- Function: keeps eight folded umbrella ribs from hanging plumb. If they did, the struts would lie in line with them and couldn't push them open.
- Wanted: ribs resting 4 to 5° off plumb.
- Datum: the plane of the ribs' hinge pins, on the axis of the canopy's centre tube.
- Tube: 40 mm outside, 3 mm wall, aluminium. It is free from 60 to 467 mm below the datum.
- Ribs: 30 mm deep, centred on pins at 38 mm radius, evenly spaced.
- A 3 mm safety cord hangs down at 36 mm radius, midway between two ribs, and must run freely.
- Load: the light lean of the ribs, and knocks as they swing in.
- Sun and rain. 1,200 a year.

The angle comes from a radius and a depth. I set the ring 377 mm below the pins, with its upper edge 12 mm higher, at 365 mm. At a radius of 51.8 mm this edge meets the rib's inner face, so the rib's middle stands 51.8 + 15 - 38 = 28.8 mm out: 4.5° over 365 mm.

The part is a flanged sleeve in PA6-GF30, which is stiff, takes knocks and doesn't scrape the ribs' paint as metal would. The flange is 3 mm thick with an upturned rim, so the edge that the ribs strike is backed by a ring and not by a thin plate.

The sleeve is 32 mm high, with a 40.5 mm bore at its tight end and a 3 mm wall. Two opposite 4.5 mm holes, 22 mm up, take tapping screws into the tube. A 6 mm hole in the flange passes the cord. One mould with two side cores for the screw holes makes it.

The model, in FreeCAD:

```python
"""Spreader. Z = 0 is the flange's underside, 377 mm below the ribs' hinge pins; Z points up and X along a rib."""

from math import cos, radians, sin, tan

import FreeCAD as App
import Part
from FreeCAD import Vector

WALL, DRAFT = 3, 1  # of the mouldings
POLE_D = 40
POLE_FIT = POLE_D + 0.5
SPREADER_R = 52
SPREADER_RIM = 12
COLLAR_H = 32
COLLAR_SCREW = 22
CORD_R = 36
CORD_ANGLE = 157.5


def tand(a):
    return tan(radians(a))


def turned(*points):
    """A body of revolution about Z from its (radius, z) outline."""
    outline = [Vector(r, 0, z) for r, z in points]
    face = Part.Face(Part.makePolygon(outline + outline[:1]))
    return face.revolve(Vector(0, 0, 0), Vector(0, 0, 1), 360)


def sleeve(bore, h, wall=WALL):
    """A moulded sleeve that narrows to its bore at the top."""
    r, foot = bore / 2, bore / 2 + h * tand(0.6)
    return turned((foot, 0), (foot + wall, 0), (r + wall, h), (r, h))


def side_hole(z, d):
    reach = POLE_D / 2 + 5
    return Part.makeCylinder(d / 2, 2 * reach, Vector(0, -reach, z), Vector(0, 1, 0))


def collar(r, rim):
    """A sleeve with a flange, screwed to the centre tube."""
    inner = POLE_D / 2 + 1.5
    flange = turned(
        (inner, 0),
        (r, 0),
        (r - rim * tand(DRAFT), rim),
        (r - rim * tand(DRAFT) - 2.6, rim),
        (r - 4, WALL),
        (inner, WALL),
    )
    body = flange.fuse(sleeve(POLE_FIT, COLLAR_H)).removeSplitter()
    return body.cut(side_hole(COLLAR_SCREW, 4.5))


cord_angle = radians(CORD_ANGLE)
cord_hole = Part.makeCylinder(
    6 / 2,
    SPREADER_RIM,
    Vector(CORD_R * cos(cord_angle), CORD_R * sin(cord_angle), 0),
)

result = collar(SPREADER_R, SPREADER_RIM).cut(cord_hole)
Part.show(result)
```
